A compact air cylinder needs an end cover that also guides and seals the piston rod. z counts forward from the cover's seat in the aluminium housing.

- Housing seat: 38 mm across, 5 mm deep. On one side an air pocket opens under the cover's edge, up to z 1; air must stay below the seal.
- Retaining plate: lies at z 5, with a 21 mm hole in its middle.
- Rod: hardened and ground, 9.94 mm. Its wider head comes back to z 7.
- Seals: O-rings 35 × 1.5 mm to the housing and 9.5 × 2 mm to the rod.
- A cushioned piston lands on the inner face with 770 N. Pressure is 8 bar.
- No copper alloys, no PTFE; the air may be dry.
- For new seals the cover must come out by hand.
- 3,000 a year.

With bronze and PTFE excluded and perhaps no oil, acetal is a good plain bearing for a ground steel rod. It also turns cleanly, so the rim, bore and both seal grooves are cut in one chucking and run true to each other.

The rim is 37.9 mm, a loose fit that comes out by hand. Its groove starts at z 1.35, above the air pocket. A root of 35.7 mm leaves 1.15 mm for the 1.5 mm cord, a squeeze of 23%.

The rod's bore is 10 mm, which gives 0.06 mm of play. A boss 20.4 mm across rises 1 mm into the plate's hole and makes the bore 6 mm long, still 1 mm short of the rod's head. The inner groove is 13.3 mm across and squeezes its ring by about 16%.

At 8 bar the air lifts the cover with 844 N, which passes over the broad rim into the plate.

The model, in CadQuery:

```python
"""Flange."""

import cadquery as cq

LEAD = 0.3
FLANGE_SEAT, FLANGE_Z = 38, 63
CHANNEL_Z = 68
ROD_BORE = 10
FLANGE_D, FLANGE_H, FLANGE_LEAD = FLANGE_SEAT - 0.1, CHANNEL_Z - FLANGE_Z, 0.2
FLANGE_BOSS, FLANGE_BOSS_H = 20.4, 1
FLANGE_CORD = 1.5
FLANGE_RING_ROOT = 35.7
FLANGE_GROOVE = 2.1
FLANGE_RING_Z = 2.4
ROD_CORD = 2
ROD_RING_ROOT = 13.3
ROD_GROOVE = 2.7
ROD_RING_Z = 3

rim, bore, boss, top = FLANGE_D / 2, ROD_BORE / 2, FLANGE_BOSS / 2, FLANGE_H + FLANGE_BOSS_H
flange = (
    cq.Workplane("XZ")
    .polyline([(bore + LEAD, 0), (rim - FLANGE_LEAD, 0), (rim, FLANGE_LEAD), (rim, FLANGE_H), (boss, FLANGE_H), (boss, top - LEAD),
               (boss - LEAD, top), (bore + LEAD, top), (bore, top - LEAD), (bore, LEAD)])
    .close()
    .revolve(360, (0, 0), (0, 1))
)
flange_groove = (
    cq.Workplane("XZ")
    .moveTo((FLANGE_RING_ROOT + FLANGE_CORD) / 2, FLANGE_RING_Z)
    .rect(FLANGE_CORD, FLANGE_GROOVE)
    .revolve(360, (0, 0), (0, 1))
)
rod_groove = (
    cq.Workplane("XZ")
    .moveTo((ROD_RING_ROOT - ROD_CORD) / 2, ROD_RING_Z)
    .rect(ROD_CORD, ROD_GROOVE)
    .revolve(360, (0, 0), (0, 1))
)

result = flange.cut(flange_groove).cut(rod_groove)
```
